- Closes the top of a robot arm's plastic cover and carries the customer's sockets and the cable conduit.
- Datum: elbow axis on the cover's top; the rear is +x, and the arm's underside is at z = −203.
- Opening to close: Ø44 round the axis, joined to a window from x = −80 to −18, 54 wide.
- The cover's back leans 1° up to (52.9, −54), then slopes at 23° to (30, 0).
- M3 threads: top (9, ±26) and (−84.5, ±11); back y = ±14, at 21, 50 and 130 up from the arm's underside.
- To carry: conduit fitting on the axis (bore 28, four M3 on Ø35), three M12 air unions, one high-density 15-pin D-sub (shell E, holes 25 apart), an M8 lamp, an M8 button, an M3 earth lug.
- Loads: conduit swinging with the arm, plugs pushed in by hand.
- 1,500 a year.

The conduit tugs at the panel all day, so it is steel: 1.5 mm DC01, laser-cut, bent twice and nickel plated.

The top is 61 mm wide and runs forward to x = −89. It laps the opening by 3.5 mm at the sides and 9 mm in front. The fitting sits on the elbow axis, with the air unions, D-sub, lamp and button in front of it, over the window.

From there the sheet follows the cover down its back, 44 mm wide, past the lowest pair of screws. Six screws there and two beside the fitting take the conduit's pull into the threads behind the cover.

The sloping part stands 0.3 mm off the cover. Only top and back then have to seat, and a small error in the bends does not hold them off.

The earth lug's stud is pressed into the top, so the panel is bonded without a loose screw.

CAD program (CadQuery, mm):

```python
"""User panel. Origin: under its top, on the elbow axis."""

from math import cos, radians, sin, tan
import cadquery as cq


def circle_of(d, count, start=0.0):
    return [(d / 2 * cos(radians(start + 360 * k / count)), d / 2 * sin(radians(start + 360 * k / count))) for k in range(count)]


def both_sides(*spots):
    return [(x, side * y) for x, y in spots for side in (-1, 1)]


def slope(angle):
    return tan(radians(angle))


CLEAR = {3: 3.4, 4: 4.5, 5: 5.5, 8: 9}
SHEET = 1.5
STUD_D = 3
SHELL_E = 25
DSUB_CUT_W = 11.4
UNION_THREAD = 12
KNOB_THREAD = 8
FITTING_BORE = 28
FITTING_PCD = 35
TAIL_X = 55.5
TAIL_LEAN = 1
COVER_H = 203
KNEE_H = 149
BACK_SLOPE = 23
PANEL_W, PANEL_LOW, PANEL_TOP_W, PANEL_FRONT, PANEL_SHOULDER = 44, 12, 61, -89, (24, 15)
PANEL_BACK_SCREWS = [(y, z) for z in (21, 50, 130) for y in (-14, 14)]
PANEL_REAR_SCREWS, PANEL_FRONT_SCREWS = both_sides((9, 26)), both_sides((-84.5, 11))
TOP_UNIONS = [(-59, 17), (-41, -2), (-30, 17)]
TOP_DSUB, LAMP_AT, BUTTON_AT, PANEL_EARTH = (-73, -9), (-57, -17), (-28, -18), (-74, 20)
CENTRE = [(0, 0)]


def back_face(x, z=0, lean=0):
    """A face that looks to the rear; places on it are (y, height)."""
    return cq.Workplane(cq.Plane(origin=(x, 0, z), xDir=(0, 1, 0), normal=(cos(radians(lean)), 0, sin(radians(lean)))))


def outline(corners):
    """A polygon; a third number rounds that corner."""
    points = [c[:2] for c in corners]
    sketch = cq.Sketch().polygon([*points, points[0]])
    for x, y, r in (c for c in corners if len(c) > 2):
        sketch = sketch.reset().vertices(cq.NearestToPointSelector((x, y, 0))).fillet(r)
    return sketch.reset()


def mirrored(half):
    """A whole outline from its half on the +y side."""
    return [*half, *[(x, -y, *r) for x, y, *r in half[::-1]]]


def drilled(body, face, spots, d):
    """Holes through the sheet under the face."""
    return body.cut(face.pushPoints(spots).circle(d / 2).extrude(-SHEET))


def folded(path, t, width):
    """A strip of sheet whose inner face runs through the path (x, z), bending left."""
    rights = [cq.Vector(b[1] - a[1], a[0] - b[0], 0).normalized() for a, b in zip(path, path[1:])]
    mitres = [(a + b) * (1 / (1 + a.dot(b))) for a, b in zip([rights[0], *rights], [*rights, rights[-1]])]
    outer = [(x + t * m.x, z + t * m.y) for (x, z), m in zip(path, mitres)]
    bent = lambda line, r: [line[0], *[(*p, r) for p in line[1:-1]], line[-1]]
    section = outline(bent(path, t) + bent(outer, 2 * t)[::-1])
    return cq.Workplane("XZ").workplane(offset=-width / 2).placeSketch(section).extrude(width)


def dsub_holes(at, span=SHELL_E):
    return [(at[0], at[1] + side * span / 2) for side in (-1, 1)]


def back_x(z):
    """The cover's upright back at height z."""
    return TAIL_X - z * slope(TAIL_LEAN)


def back_corners(clear=0.0):
    """Knee and crown of the cover's back in side view; clear moves the slope between them outwards."""
    knee_z = KNEE_H + clear / sin(radians(BACK_SLOPE - TAIL_LEAN))
    knee_x = back_x(knee_z)
    return (knee_x, knee_z), (knee_x - (COVER_H - knee_z) * slope(BACK_SLOPE), COVER_H)


PANEL_PATH = [(x, z - COVER_H) for x, z in ((back_x(KNEE_H - 10), KNEE_H - 10), *back_corners(0.3), (0, COVER_H))]
PANEL_BACK = [(-PANEL_W / 2, PANEL_LOW, 3), (PANEL_W / 2, PANEL_LOW, 3), (PANEL_W / 2, KNEE_H - 5), (-PANEL_W / 2, KNEE_H - 5)]
PANEL_TOP = [(PANEL_SHOULDER[0], PANEL_W / 2), (PANEL_SHOULDER[1], PANEL_TOP_W / 2, 8), (PANEL_FRONT, PANEL_TOP_W / 2, 12)]

back = back_face(TAIL_X, -COVER_H, TAIL_LEAN).workplane(offset=SHEET)
top = cq.Workplane("XY", origin=(0, 0, SHEET))

panel = (
    folded(PANEL_PATH, SHEET, PANEL_W)
    .union(back.placeSketch(outline(PANEL_BACK)).extrude(-SHEET))
    .union(top.placeSketch(outline(mirrored(PANEL_TOP))).extrude(-SHEET))
)
panel = drilled(panel, top, CENTRE, FITTING_BORE)
panel = drilled(panel, top, circle_of(FITTING_PCD, 4, 45), CLEAR[3])
panel = drilled(panel, back, PANEL_BACK_SCREWS, CLEAR[3])
panel = drilled(panel, top, PANEL_REAR_SCREWS + PANEL_FRONT_SCREWS + dsub_holes(TOP_DSUB), CLEAR[3])
panel = drilled(panel, top, TOP_UNIONS, UNION_THREAD + 0.4)
panel = drilled(panel, top, [LAMP_AT, BUTTON_AT], KNOB_THREAD + 0.4)
panel = drilled(panel, top, [PANEL_EARTH], STUD_D)
panel = panel.cut(
    top.center(*TOP_DSUB).rect(DSUB_CUT_W, SHELL_E - 6).extrude(-SHEET).edges("|Z").fillet(2)
)

result = panel
```
